This half shell joins a toy robot's left upper arm to its forearm. Datum: the elbow's axis, in the seam; angles count upwards from outward.

- Upper arm: a 10.1 mm stub comes from above and turns without an end stop. An 8 × 1.5 mm O-ring on it, 15.1 mm up, must rub in your hole to hold the arm's pose. Your wall goes between the arm's end, 16.7 mm up, and the stub's 14 mm flange, 13.5 mm up.
- Forearm: it turns on a 4.8 mm journal, with its cheek 5.5 mm ahead of the seam. Its stop lug lies at radii of 4.65 to 6.55 mm, from 0.3 mm ahead of the seam. With the arm straight it spans 25° to −115°, and it turns 90° further. The forearm clears a radius of 7.1 mm.
- Back half: a 3 mm peg, 8.4 mm outward and 7.6 mm up.

Worst load: 90 N across the fingertips, 72 mm from the elbow. Quantity: 100,000 a year.

Two joints meet in a short space, so the shell is split along the upper joint's axis and across the elbow's, and moulded in PA66 with 50% glass fibre, which the stop needs. It is bonded to its back half with cyanoacrylate. The glass wears the mould, so the cavities are of hardened steel.

The upper wall is 2.8 mm thick with a 10.3 mm hole. It sits between arm and flange with a little play, and the O-ring rubs inside it.

Below, a disc of 6.7 mm radius fills the forearm's fork. A sector of 230° is cut away round a hub of 4.4 mm radius: 140° for the lug and 90° for its travel. The remaining 130° are the stop.

The stop is the weak spot. The lug bears on 1.9 × 5.2 = 9.9 mm² at a radius of 5.6 mm. At 90 N that is 90 × 72 / 5.6 / 9.9 = 117 MPa. ABS yields near 40 MPa, so in ABS the joint would bear only about 30 N at the fingertips. PA66 with 50% glass fibre bears about 170 MPa even when moist, so the stop holds. The designers of the back half and of the forearm's front half, which carries the lug, are asked for the same material. The lug bears the same 117 MPa: as long as it is of ABS, the joint still bears only about 30 N and misses the requirement.

The outer side reaches down round the elbow and leaves room for the peg's socket.

The model, in FreeCAD:

```python
"""Left elbow block front, in PA66 with 50% glass fibre for the sake of its stop. The origin lies in the seam, 38 mm above the elbow's axis; X points outward, Y up and Z forward."""

import math
import FreeCAD as App
import Part
from FreeCAD import Vector

WALL = 1.6
DRAFT, BOSS_DRAFT, SHELL_DRAFT = 1.0, 0.6, 2.0  # degrees
PLAY = 0.2
GLUE_GAP = 0.1
ARM_RING, ARM_SQUEEZED = 8, 1.15  # O-rings that hold the upper joint (the swivel) and the elbow
BOSS_D = 4.6
PEG_D, SOCKET_D = 3, 5.4
SWIVEL_D = ARM_RING + 2 * ARM_SQUEEZED
SWIVEL_WALL = 2.8
UPPER_ARM = 38
BLOCK_TOP, BLOCK_COLLAR = -21.5, (17.6, 0.8)  # where the neck enters, and the round collar there
BLOCK_ROWS = [(-41, -9.5, 0, 9.4, 11.2, 2.6, 1.2), (-32.5, -12, 0, 11.8, 11.4, 4, 2.8), (-26, -13.2, 0, 12, 11.2, 5, 3.4), (-19.5, -9.8, 0, 10.2, 8.8, 4, 3.4)]
BLOCK_HEM, BLOCK_GAP = [(-14.5, -25.4), (-5, -32.8), (0, -37), (16, -37)], 0.4  # the block reaches round the elbow's disc, so far from it
BLOCK_PEG = (8.4, -30.4)
ELBOW_R = 6.7
ELBOW_HALF = 5.5
ELBOW_RANGE = 90
ELBOW_HUB_R, STOP_ARC = 4.4, 140  # the stop lug runs round the hub


def slope(degrees):
    return math.tan(math.radians(degrees))


def around(radius, degrees, about=(0, 0)):
    return about[0] + radius * math.cos(math.radians(degrees)), about[1] + radius * math.sin(math.radians(degrees))


def neighbours(rows):
    return [(rows[max(k - 1, 0)], row, rows[min(k + 1, len(rows) - 1)]) for k, row in enumerate(rows)]


def half_section(row, base, lean):
    """Half a cross-section in flats with bevels; its sides run on a little below the base."""
    s, low, crest, high, depth, k_low, k_high = row
    knee_low, knee_high = depth - k_low, depth - k_high
    foot_low, foot_high = Vector(low, s, base), Vector(high, s, base)
    side_low = Vector(low + lean * knee_low, s, knee_low)
    side_high = Vector(high - lean * knee_high, s, knee_high)
    corners = [foot_low + (foot_low - side_low) * 0.05, side_low, Vector(low + lean * knee_low + k_low, s, depth),
               Vector(high - lean * knee_high - k_high, s, depth), side_high, foot_high + (foot_high - side_high) * 0.05]
    return Part.makePolygon(corners + [corners[0]])


def hull(rows, inset=0.0):
    """Half of a faceted body, lofted straight through rows (station, low edge, crest, high edge, depth, bevel low, bevel high).
    With an inset it is the room inside."""
    grown = lambda a, b, i: inset * min(math.hypot(1, (b[i] - a[i]) / (b[0] - a[0])), 2)
    bevel = 0.6 * inset
    rows = [[r[0], r[1] + grown(a, b, 1), r[2], r[3] - grown(a, b, 3), r[4] - grown(a, b, 4), r[5] - bevel, r[6] - bevel] for a, r, b in neighbours(rows)]
    rows[0][0] += inset
    rows[-1][0] -= inset
    return Part.makeLoft([half_section(r, -past(inset), slope(SHELL_DRAFT)) for r in rows], True, True)


def past(inset):
    """A room reaches a little past the seam, so that it opens the shell."""
    return max(inset, 0) / 4


def shrunk(points, by):
    """An outline with each side moved inward."""
    turn = math.copysign(1, sum(a[0] * b[1] - b[0] * a[1] for a, b in zip(points, [*points[1:], points[0]])))
    out = []
    for before, here, after in zip([points[-1], *points[:-1]], points, [*points[1:], points[0]]):
        u = Vector(here[0] - before[0], here[1] - before[1], 0).normalize()
        v = Vector(after[0] - here[0], after[1] - here[1], 0).normalize()
        move = Vector(-u.y - v.y, u.x + v.x, 0) * (turn * by / (1 + u.dot(v)))
        out.append((here[0] + move.x, here[1] + move.y))
    return out


def outline(points, z=0.0):
    """A closed wire through corners (x, y)."""
    return Part.makePolygon([Vector(x, y, z) for x, y in [*points, points[0]]])


def prism(points, z0, z1, draft=DRAFT, inset=0.0):
    """An outline at z0 drawn to z1, narrowing by the draft (widening if it is negative)."""
    narrowing = abs(z1 - z0) * slope(draft)
    return Part.makeLoft([outline(shrunk(points, inset), z0), outline(shrunk(points, inset + narrowing), z1)], True, True)


def rectangle(x0, y0, x1, y1):
    return [(x0, y0), (x1, y0), (x1, y1), (x0, y1)]


def block(x0, y0, x1, y1, z0, z1, draft=DRAFT):
    return prism(rectangle(x0, y0, x1, y1), z0, z1, draft)


def post(at, d, z0, z1, draft=BOSS_DRAFT):
    """A round post of diameter d at z0 that narrows toward z1 (a widening pin, if the draft is negative)."""
    return Part.makeCone(d / 2, d / 2 - (z1 - z0) * slope(draft), z1 - z0, Vector(at[0], at[1], z0))


def bearing(d, s0, s1):
    return Part.makeCylinder(d / 2, s1 - s0, Vector(0, s0, 0), Vector(0, 1, 0))


ELBOW = (0, -UPPER_ARM)


def block_form(inset=0.0):
    top = BLOCK_TOP - BLOCK_COLLAR[1]
    bounds = prism([(BLOCK_HEM[0][0], top), *BLOCK_HEM, (BLOCK_HEM[-1][0], top)], -past(inset), 15, DRAFT, inset)
    disc = post(ELBOW, 2 * (ELBOW_R + BLOCK_GAP + inset), -1, 15, -BOSS_DRAFT)
    return hull(BLOCK_ROWS, inset).cut(disc).common(bounds)


def within(form, feature):
    """A boss or rib, trimmed where it reaches the middle of the wall."""
    return max(feature.common(form(WALL / 2)).Solids, key=lambda s: s.Volume)


def half_bush(profile):
    """One half of a flanged stub that lies in the seam along Y."""
    points = [Vector(-r, s, 0) for r, s in profile]
    face = Part.Face(Part.makePolygon(points + [points[0]]))
    return face.revolve(Vector(0, 0, 0), Vector(0, 1, 0), 180)


def rib(x0, y0, x1, y1, tip):
    """A rib that grows from the wall to its tip, at that height."""
    return block(x0, y0, x1, y1, tip, tip + 34, -0.5)


TONGUE_ROOT = ELBOW[1] + ELBOW_R + BLOCK_GAP + 1


def block_notches():
    """The swivel's half hole, and the pocket that cores the tongue."""
    return [bearing(SWIVEL_D, BLOCK_TOP - SWIVEL_WALL - 1, BLOCK_TOP + 1), block(-3.4, ELBOW[1] + 6.4, 3.4, TONGUE_ROOT + WALL, -1, ELBOW_HALF - WALL)]


def wedge(about, first, last):
    """A sector from the first angle to the last, reaching past the elbow's rim."""
    return [about, *(around(2 * ELBOW_R, first + (last - first) * k / 5, about) for k in range(6))]


STOP_END = (ELBOW_RANGE + STOP_ARC) / 2 - 90


def make_left_elbow_block_front():
    """The swivelling end of the upper arm; a peg and the elbow's journal locate its bonded halves. The forearm's stop lug runs in a step of the front tongue."""
    top, collar, rise = BLOCK_TOP, BLOCK_COLLAR[0] / 2, BLOCK_COLLAR[1]
    step = prism(wedge(ELBOW, STOP_END - STOP_ARC - ELBOW_RANGE, STOP_END), 0, ELBOW_HALF + 1, -BOSS_DRAFT, 0.05)

    part = post(ELBOW, 2 * ELBOW_R, 0, ELBOW_HALF)
    part = part.fuse(block(1.4 - ELBOW_R, ELBOW[1], ELBOW_R - 1.4, TONGUE_ROOT, 0, ELBOW_HALF, BOSS_DRAFT))
    part = part.fuse(block(0, BLOCK_HEM[-1][1] + 0.3, ELBOW_R + BLOCK_GAP + 0.6, TONGUE_ROOT - 0.4, 0, ELBOW_HALF, BOSS_DRAFT))
    part = part.removeSplitter().cut(step)
    # the hub's seam edge is turned into the tongue
    hub = post(ELBOW, 2 * ELBOW_HUB_R, 0, ELBOW_HALF).rotated(Vector(ELBOW[0], ELBOW[1], 0), Vector(0, 0, 1), 90)
    part = part.fuse(hub).removeSplitter()

    bush = half_bush([(0, top + 0.15), (collar - 0.5, top - 0.15), (collar + 0.3, top - rise - 0.4), (0, top - rise - 0.4)])
    part = part.fuse(block_form()).fuse(bush).removeSplitter()
    part = part.cut(block_form(WALL))
    part = part.fuse(within(block_form, rib(-7.5, top - SWIVEL_WALL, 7.5, top - 1.2, 0))).removeSplitter()
    for notch in block_notches():
        part = part.cut(notch)
    part = part.cut(post(ELBOW, BOSS_D + PLAY + 0.05, -0.1, 7, -BOSS_DRAFT))

    part = part.fuse(within(block_form, post(BLOCK_PEG, SOCKET_D, 0, 12, -BOSS_DRAFT))).removeSplitter()
    part = part.cut(post(BLOCK_PEG, PEG_D + GLUE_GAP + 0.05, -1, 8))
    return part.removeSplitter()


result = make_left_elbow_block_front()
Part.show(result)
```
